Between the neck of a DN350 butterfly valve and its worm gearbox stands an open yoke. It carries the gearbox and keeps water from a weeping gland out of the grease. Datum: the neck's top face, on the stem's axis.

- Neck: 100 mm spigot, 3 mm high, its top rising to 4.5 mm at the packing's mouth.
- Gearbox: base at 90 mm, with a 100 mm spigot reaching 3 mm down.
- Both faces are 170 mm across, with four M12 on a 140 mm circle, at 45° to the pipe. The neck's bolts go in from above and measure 57.5 mm with their heads; the gearbox's screws go in from below.
- Gland: 90 mm across, with studs up to 53.5 mm. Its four nuts, also at 45°, must stay in a spanner's reach.

The yoke holds the gearbox against 760 N m about the stem. It works in rain, −10 to 80 °C. Plan for 600 a year.

Two ring flanges joined by four posts leave the gland open to view and to a spanner. The yoke is sand-cast in ductile iron round a core that forms the posts, then turned at both ends, drilled and epoxy-coated.

- **Windows:** flanges of 16 mm leave 90 − 32 = 58 mm between them, just enough for the 57.5 mm bolts as drawn. The epoxy and the casting's tolerance can use up that 0.5 mm, so the bolts go in aslant, tip first: at 20°, with the tip 5 mm down its hole, they need (57.5 − 5) × cos 20° + 16 × sin 20° = 55 mm.
- **Posts:** they stand in line with the pipe and across it, so every bolt and gland nut, at 45°, faces a window. They start 55 mm from the axis, 10 mm outside the gland.
- **Section:** a T, 34 × 8 mm with an 11 mm rib outward. Each post takes 760 / (4 × 0.064) = 3 kN sideways, bending it with 3,000 × 29 / 1,560 = 56 MPa.
- **Bores:** 100 mm, centring neck and gearbox. The outer 4 mm of each, which takes the 3 mm spigot, is masked from the epoxy and greased at assembly: the spigots have only 0.1 mm of play, and a 0.25 mm coat would take 0.5 mm off each bore. The rest of the bore is coated against the rain.
- **Drains:** two grooves under the side posts, 7 mm high. They open above the 3 mm spigot, so water runs out before it reaches the packing's mouth.

CAD program (build123d, mm):

```python
"""Yoke."""

import math
from build123d import *

MOUNT_D, MOUNT_CIRCLE = 170, 140
SPIGOT_D = 100
YOKE_H, YOKE_FLANGE_T, YOKE_EDGE = 90, 16, 1.2
DRAIN_D, DRAIN_H = 20, 7  # a round groove under each side post, deeper than the spigot is high
POST_IN, POST_OUT, POST_W, POST_T, POST_RIB, POST_FILLET = 55, 79, 34, 8, 11, 4.5
CLEARANCE = {3: 3.4, 5: 5.5, 6: 6.6, 8: 9, 10: 11, 12: 13.5}


def outline(points, plane=Plane.XZ):
    """A closed sketch through (u, v) corners; a third number rounds that corner."""
    with BuildSketch() as sketch:
        with BuildLine():
            Polyline(*[p[:2] for p in points], close=True)
        make_face()
        for u, v, radius in (p for p in points if len(p) == 3):
            fillet(sketch.vertices().sort_by_distance((u, v, 0))[0], radius)
    return plane * sketch.sketch


def square(circle, z=0, x=0):
    """Four places on a bolt circle, at 45 degrees to the axes."""
    half = circle / 2 * math.sqrt(0.5)
    return [(x + i * half, j * half, z) for i, j in ((1, 1), (-1, 1), (-1, -1), (1, -1))]


def level(part, *heights):
    """The edges that lie flat at those heights."""
    return part.edges().filter_by(lambda edge: any(all(abs((edge @ t).Z - z) < 0.001 for t in (0, 0.3, 0.6, 1)) for z in heights))


low, high = YOKE_FLANGE_T, YOKE_H - YOKE_FLANGE_T
with BuildPart() as yoke:
    flange = [(SPIGOT_D / 2, 0.5), (SPIGOT_D / 2 + 0.5, 0), (MOUNT_D / 2 - 0.8, 0), (MOUNT_D / 2, 0.8), (MOUNT_D / 2, low, YOKE_EDGE), (SPIGOT_D / 2, low)]
    revolve(outline(flange), Axis.Z)
    revolve(outline([(p[0], YOKE_H - p[1], *p[2:]) for p in flange]), Axis.Z)
    # four posts of T section, rib outward
    half = [(POST_IN, POST_W / 2, 2.5), (POST_IN + POST_T, POST_W / 2, 4), (POST_IN + POST_T + 1, POST_RIB / 2, 6), (POST_OUT, POST_RIB / 2, 2.5)]
    post = outline([*[(u, -v, r) for u, v, r in half], *half[::-1]], Plane.XY)
    with BuildSketch(Plane.XY.offset(low)):
        with PolarLocations(0, 4):
            add(post)
    extrude(amount=high - low)
    fillet(level(yoke, low, high).filter_by(lambda edge: not edge.is_closed), POST_FILLET)
    with Locations(*square(MOUNT_CIRCLE, YOKE_H)):
        Hole(CLEARANCE[12] / 2)
    # drains for rain and for a weeping gland
    with Locations((0, 0, DRAIN_H - DRAIN_D / 2)):
        Cylinder(DRAIN_D / 2, MOUNT_D + 2, rotation=(0, 90, 0), mode=Mode.SUBTRACT)

result = yoke.part
```
